The height of a small telescope stand is set by sliding one tube inside another. The inner tube is guided at the top by a collar; this part guides its lower end and keeps it from being pulled out.

Measured from the inner tube's foot:
- Inner tube: 15.9 mm outside, plain.
- Outer tube: 22 mm bore, smooth drawn brass.
- Collar: 16 mm bore, 17 mm long, fixed in the outer tube's top. Its flat lower end reaches from 16 to 21.8 mm in diameter.
- At the top of the travel, at least 31 mm must remain from the foot to the collar's upper end.
- Side load up to 75 N when the stand is pushed; 14 N of pull if it is lifted with the clamp open.
- Moved by hand now and then, dry, out of sight. It is never taken off again.

Quantity: 600 a year.

The part has two jobs at two diameters, so it is a stepped bush, turned from C360 brass and polished, which helps it slide.

The lower land runs in the outer tube. It is 21.8 mm across, which leaves 0.2 mm of play, and 4 mm long: 75 N on 4 x 21.8 mm is under 1 MPa. Its upper edge is chamfered 0.5 mm so it doesn't scrape the tube on the way up.

Above it, a thin neck of 17.5 mm reaches up to 15 mm. That is the stop. With the collar's 17 mm it leaves 32 mm of overlap, two tube diameters. The neck's end lies wholly on the collar's flat face, and a 0.75 mm wall is plenty for 14 N.

The 16 mm bore leaves 0.05 mm all round for retaining compound over the full 15 mm, so no pin or thread weakens the tube.

CAD program (OpenSCAD, mm):

```openscad
// Pillar guide.

$fn = 96;

play = 0.1;  // sliding fits, taken off the shaft
outer_bore = 22;
collar_bore = 16;

// second bearing and pull-out stop
guide_d = outer_bore - 2 * play;
guide_land = 4;
guide_neck = 17.5;
guide_h = 15;
guide_chamfer = 0.5;

module guide() {
    rotate_extrude()
        polygon([
            [collar_bore / 2, 0],
            [guide_d / 2, 0],
            [guide_d / 2, guide_land - guide_chamfer],
            [guide_d / 2 - guide_chamfer, guide_land],
            [guide_neck / 2, guide_land],
            [guide_neck / 2, guide_h],
            [collar_bore / 2, guide_h]
        ]);
}

guide();
```
